A gear motor's output shaft has to pass 12 N m, 24 N m in a jam, from a planet carrier to a customer's hub with a 28 mm bore, an 8 x 7 x 40 key and an M8 retaining screw, standing 49 mm out of the mounting face. Behind that face it runs in a 30 mm lip seal at 4 to 11 mm and two 30 mm bearings at 11.5 to 24.5 and 29.5 to 42.5 mm, whose outer rings are held and whose inner rings must locate it both ways; the carrier's hub, 22 mm in the bore and keyed for a 6 x 6 key, fills 42.5 to 59 mm. The hub loads it with 400 N sideways, 27 mm in front of the face, and 80 N endways, and the yearly need is 1,000.

Bending peaks at the front bearing: 400 × 45 / 2,650 = 7 MPa on 30 mm. Strength is no issue, so the neighbours' bores set the diameters. I turn it from 42CrMo4, harden the seal's track and grind between centres. Hence the 60° cone at each end; the front one leads into the M8 thread, 19 mm deep.

A 36 mm shoulder, 5 mm wide, fills the space between the inner rings and locates the shaft both ways. The step from 28 to 30 mm is a 2 mm ramp, over which the seal's lip slides unharmed. On its way there the lip passes the open front keyway, whose edges could cut it, so the seal goes on over a thin sleeve that covers them.

The front keyway is 4 mm deep. In a jam its key sees 24,000 / 14 / (3 × 32) = 18 MPa. The tail is 22.04 mm for a press fit. Its keyway takes a 14 mm key, which alone would carry 109 MPa.

CAD program (build123d, mm):

```python
"""Output shaft. z runs to the rear from its front end, so the mounting face lies at z = 49; names that end in _X count from that face. The keyways face +x."""

from math import radians, tan
from build123d import *

EDGE, LEAD_IN = 0.3, 0.5  # the shoulder's broken edges; chamfers at the rear ends of the journal and the tail
PRESS = 0.04
TIGHT = 0.03
K5 = 0.01
PITCH = {4: 0.7, 5: 0.8, 6: 1, 8: 1.25}
OUTPUT_BEARING = (30, 55, 13)
BOSS_H = 2.5
SEAL_CARRIER_L = 14
SHOULDER_D = 36
SHOULDER_L = 5
BEARING_1_X = SEAL_CARRIER_L - BOSS_H
SPACER_X = BEARING_1_X + OUTPUT_BEARING[2]
BEARING_2_X = SPACER_X + SHOULDER_L
CIRCLIP_X = BEARING_2_X + OUTPUT_BEARING[2]
SHAFT_D, SHAFT_END, SHAFT_OUT, SHAFT_CHAMFER = 28, 43, 49, 1
COLLAR_RAMP = 2  # the whole step up to the collar is a ramp for the seal's lip
KEY, KEY_X, CENTRE_M, CENTRE_CONE_D = (8, 7, 40), -27, 8, 12.2
KEY_DEPTH, CENTRE_DEPTH = 4, 19
TAIL_D = 22
TAIL_KEY = (6, 6, 14)
TAIL_KEY_DEPTH = 3.5
OUTPUT_HUB_L = 6.5
OUTPUT_PLATE_T = 10
TAIL_END_X = CIRCLIP_X + OUTPUT_HUB_L + OUTPUT_PLATE_T
TAIL_KEY_X = TAIL_END_X - 1 - TAIL_KEY[2] / 2
UP = (Align.CENTER, Align.CENTER, Align.MIN)
SHAFT_L, OUTPUT_JOURNAL = SHAFT_OUT + TAIL_END_X, OUTPUT_BEARING[0] + K5
SHAFT_OUTSIDE = [
    (SHAFT_D, 0, SHAFT_CHAMFER), (SHAFT_D, SHAFT_END), (OUTPUT_JOURNAL, SHAFT_END + COLLAR_RAMP),
    (OUTPUT_JOURNAL, SHAFT_OUT + SPACER_X), (SHOULDER_D, SHAFT_OUT + SPACER_X, EDGE),
    (SHOULDER_D, SHAFT_OUT + BEARING_2_X, EDGE), (OUTPUT_JOURNAL, SHAFT_OUT + BEARING_2_X),
    (OUTPUT_JOURNAL, SHAFT_OUT + CIRCLIP_X - 0.2, LEAD_IN), (TAIL_D + PRESS, SHAFT_OUT + CIRCLIP_X - 0.2), (TAIL_D + PRESS, SHAFT_L, LEAD_IN)]


def chamfered(outline, bore=False):
    """An outline's corners as (radius, z), each chamfer as two of them. End faces run away from a bore, and toward the axis from an outside."""
    corners = [Vector(d / 2, z) for d, z, *_ in outline]
    face = Vector(1 if bore else -1, 0)
    around = [corners[0] + face, *corners, corners[-1] + face]
    points = []
    for (_, _, *size), before, corner, after in zip(outline, around, corners, around[2:]):
        points += [corner + (other - corner).normalized() * size[0] for other in (before, after)] if size else [corner]
    return [(p.X, p.Y) for p in points]


def half_section(outside, inside=None):
    """The sketch that a turned piece is revolved from."""
    bore = chamfered(inside, bore=True) if inside else [(0, outside[0][1]), (0, outside[-1][1])]
    with BuildSketch(Plane.XZ) as section:
        Polygon(*chamfered(outside), *reversed(bore), align=None)
    return section.sketch


def tap_depths(size, depth):
    """Core diameter, and how deep it is drilled under a blind thread."""
    return round(size - PITCH[size], 1), depth + 2 * PITCH[size]


def tapped_hole(size, depth):
    """The room of a blind thread that runs along +z."""
    core, drilled = tap_depths(size, depth)
    with BuildPart() as hole:
        Cylinder(size / 2, depth, align=UP)
        Cylinder(core / 2, drilled, align=UP)
    return hole.part


def keyway(key, floor, middle):
    """The room of a key in the top of a shaft."""
    width, height, length = key
    with BuildPart() as room:
        with BuildSketch(Plane.YZ.offset(floor)):
            with Locations((0, middle)):
                SlotOverall(length, width - TIGHT, rotation=90)
        extrude(amount=height)
    return room.part


KEYWAYS = [(KEY, SHAFT_D / 2 - KEY_DEPTH, SHAFT_OUT + KEY_X), (TAIL_KEY, TAIL_D / 2 - TAIL_KEY_DEPTH, SHAFT_OUT + TAIL_KEY_X)]  # key, floor, middle
CENTRE_HOLE_D = 4  # 60 degree centres for grinding


def centre_cone(d):
    """The room of a 60 degree centre hole that runs along +z."""
    with BuildPart() as cone:
        Cone(d / 2, 0, d / 2 / tan(radians(30)), align=UP)
    return cone.part


with BuildPart() as shaft:
    revolve(half_section(SHAFT_OUTSIDE), Axis.Z)
    add([tapped_hole(CENTRE_M, CENTRE_DEPTH), centre_cone(CENTRE_CONE_D)], mode=Mode.SUBTRACT)
    with Locations(Location((0, 0, SHAFT_L), (180, 0, 0))):
        add(centre_cone(CENTRE_HOLE_D), mode=Mode.SUBTRACT)
    add([keyway(*way) for way in KEYWAYS], mode=Mode.SUBTRACT)

result = shaft.part
```
